- Turns on a lens barrel to set the iris and shows the chosen stop. Datum: its rear face; angles about the axis.
- Barrel: 30.96 mm neck, ending 6.8 mm ahead; a flange 0.1 mm behind the datum, with click grooves at 16.85 mm radius.
- Fixed scale cone around it: 38.2 mm bore up to 1.1 mm ahead, then 36.6 mm up to 3.2 mm. It must keep the sleeve from coming off.
- Front ring: seats 7.8 mm ahead, with a 34 x 0.5 mm spigot thread 2.6 mm long.
- Link to the iris: an M2 screw pointing inward, 1.7 mm ahead, at 212.8 degrees, its outer end inside 18.1 mm radius.
- Click: a 1.5 mm ball and a 1.45 mm spring, 2.5 mm long when pressed, at 80 degrees.
- Pointer at -36 degrees, visible beyond the cone.
- Freeing a filter puts 1 N m through it, 70 N at the link. Handled daily.
- 1,500 a year.

Brass gives the M2 link screw a strong thread 2.6 mm long, and chrome stands up to fingers. The sleeve is turned, milled, drilled and plated with its threads masked.

A 38 mm rim, 1.1 mm thick, sits under the cone's step. That holds the sleeve on the barrel with 0.1 mm of end play, without a separate clip. The 36.4 mm neck then turns inside the cone with 0.1 mm all round.

The click pocket is drilled from the rear, in the middle of the wall: 1.55 mm wide, with about 0.57 mm of metal either side. At 3.7 mm deep it holds ball and spring, and leaves 1 mm before the relief of the front thread. The bore is 31 mm for 4.7 mm and runs on the barrel's neck.

A small spot face lets the link screw sit at 18.1 mm radius, so it passes under the cone. The pointer is a 1 mm dot, 5.2 mm ahead, with its edge 1.5 mm clear of the cone. The front edge has 200 fine serrations.

The model, in FreeCAD:

```python
"""Aperture sleeve."""

import FreeCAD as App
import Part
from FreeCAD import Vector
import math

RELIEF = 0.8
CLEAR = 0.2
EDGE = 0.2
F_STOPS = (22, 16, 11, 8, 5.6, 3.5)
FOCAL = 35
STOP_TO_PUPIL = 0.82
PIVOT_R = 11
DRIVE_ARM = complex(-7.7, 10.7)  # from pivot to driving pin, wide open
OVERRUN, HEXAGON = 5, 0.95  # degrees that the sleeve turns beyond f/22; width of a hexagon over that of a circle of its area
NECK_D, NECK_L, DOT_AT, DOT_Z, DOT_D, DOT_DEEP = 36.4, 7.8, -36, 5.2, 1, 0.15
TEETH, TEETH_CHAMFER, TEETH_DEEP, TEETH_ANGLE = 200, 0.5, 0.36, 90
NECK_BORE, NECK_BORE_L, NECK_THREAD, RIM_D, RIM_T = 31, 4.7, 34, 38, 1.1
BALL_AT = 80
BALL_R = 16.85
BALL_HOLE_D = 1.55
BALL_HOLE_DEEP = 3.7
LINK_THREAD = 2
LINK_Z, LINK_SEAT, LINK_SEAT_D = 1.7, 18.1, 2.1
WAY_AT = 180


def xy(point):
    return point.real, point.imag


def phase(point):
    return math.atan2(point.imag, point.real)


def blade_swing(stop):
    """Degrees by which a blade has swung in at this f-number. The opening goes from round to six-sided as it closes."""
    share = F_STOPS[-1] / stop
    return 2 * math.degrees(math.asin(OPEN_R * (1 - share * (HEXAGON + (1 - HEXAGON) * share)) / 2 / PIVOT_R))


def driving_pin(stop):
    swing = math.radians(blade_swing(stop))
    return PIVOT_R + DRIVE_ARM * complex(math.cos(swing), math.sin(swing))


def sleeve_turn(stop):
    """Degrees from the sleeve's end stop to this f-number."""
    pin = driving_pin(stop)
    return DRIVE_ANGLE - math.degrees(phase(pin) - math.acos(DRIVE_R / abs(pin)))


OPEN_R = STOP_TO_PUPIL * FOCAL / F_STOPS[-1] / 2
DRIVE_R, DRIVE_ANGLE = abs(driving_pin(F_STOPS[0])), math.degrees(phase(driving_pin(F_STOPS[0]))) + OVERRUN
IRIS_THROW = sleeve_turn(F_STOPS[-1])
LINK_AT = WAY_AT + IRIS_THROW / 2


def section(*corners):
    """Half section of a turned piece as (radius, z). A corner is (diameter, z) or (diameter, z, chamfer);
    the outside runs from rear to front, then the bore runs back."""
    points, line = [complex(corner[0] / 2, corner[1]) for corner in corners], []
    for k, (point, corner) in enumerate(zip(points, corners)):
        ways = [points[k - 1] - point, points[(k + 1) % len(points)] - point]
        line += [point + way / abs(way) * corner[2] for way in ways] if corner[2:] else [point]
    return [xy(point) for point in line]


def inner_relief(d, z):
    """Corners of the relief of an inside thread, going back to z."""
    return (d + CLEAR, z + RELIEF), (d + CLEAR, z)


def radial_hole(angle, radius, z, d, deep):
    """A hole that goes from this place straight in towards the axis."""
    c, s = math.cos(math.radians(angle)), math.sin(math.radians(angle))
    return Part.makeCylinder(d / 2, deep, Vector(radius * c, radius * s, z), Vector(-c, -s, 0))


def vee(start, end, deep, angle):
    """An engraved groove under the line from start to end, both (radius, z)."""
    way, high = Vector(end[0] - start[0], 0, end[1] - start[1]), deep + 0.02
    half = high * math.tan(math.radians(angle / 2))
    origin, side = Vector(start[0], 0, start[1]), Vector(0, -1, 0)
    up = way.cross(side)
    up.normalize()
    corners = [origin + side * x + up * y for x, y in [(0, -deep), (half, high - deep), (-half, high - deep)]]
    return Part.Face(Part.makePolygon(corners + corners[:1])).extrude(way)


APERTURE_SLEEVE = section((RIM_D, 0, EDGE), (RIM_D, RIM_T), (NECK_D, RIM_T), (NECK_D, NECK_L, TEETH_CHAMFER), (NECK_THREAD, NECK_L),
                          (NECK_THREAD, NECK_BORE_L + RELIEF), *inner_relief(NECK_THREAD, NECK_BORE_L), (NECK_BORE, NECK_BORE_L), (NECK_BORE, 0, EDGE))
TEETH_ROOT = [(NECK_D / 2 - run, NECK_L - TEETH_CHAMFER - TEETH_DEEP + run) for run in (-0.1, TEETH_CHAMFER + TEETH_DEEP)]

outline = [Vector(r, 0, z) for r, z in APERTURE_SLEEVE]
sleeve = Part.Face(Part.makePolygon(outline + outline[:1])).revolve(Vector(0, 0, 0), Vector(0, 0, 1), 360)

crest = [(r + TEETH_DEEP / 2, z + TEETH_DEEP / 2) for r, z in TEETH_ROOT]
groove = vee(*crest, TEETH_DEEP / math.sqrt(2), TEETH_ANGLE)
grooves = [groove.rotated(Vector(0, 0, 0), Vector(0, 0, 1), 360 / TEETH * k) for k in range(TEETH)]
sleeve = sleeve.cut(grooves)

sleeve = sleeve.cut(radial_hole(DOT_AT, NECK_D / 2, DOT_Z, DOT_D, DOT_DEEP))
sleeve = sleeve.cut(radial_hole(LINK_AT, RIM_D / 2, LINK_Z, LINK_SEAT_D, RIM_D / 2 - LINK_SEAT))
sleeve = sleeve.cut(radial_hole(LINK_AT, RIM_D / 2, LINK_Z, LINK_THREAD, RIM_D - NECK_BORE))

ball_angle = math.radians(BALL_AT)
ball_hole = Part.makeCylinder(
    BALL_HOLE_D / 2, BALL_HOLE_DEEP, Vector(BALL_R * math.cos(ball_angle), BALL_R * math.sin(ball_angle), 0)
)
result = sleeve.cut(ball_hole)
Part.show(result)
```
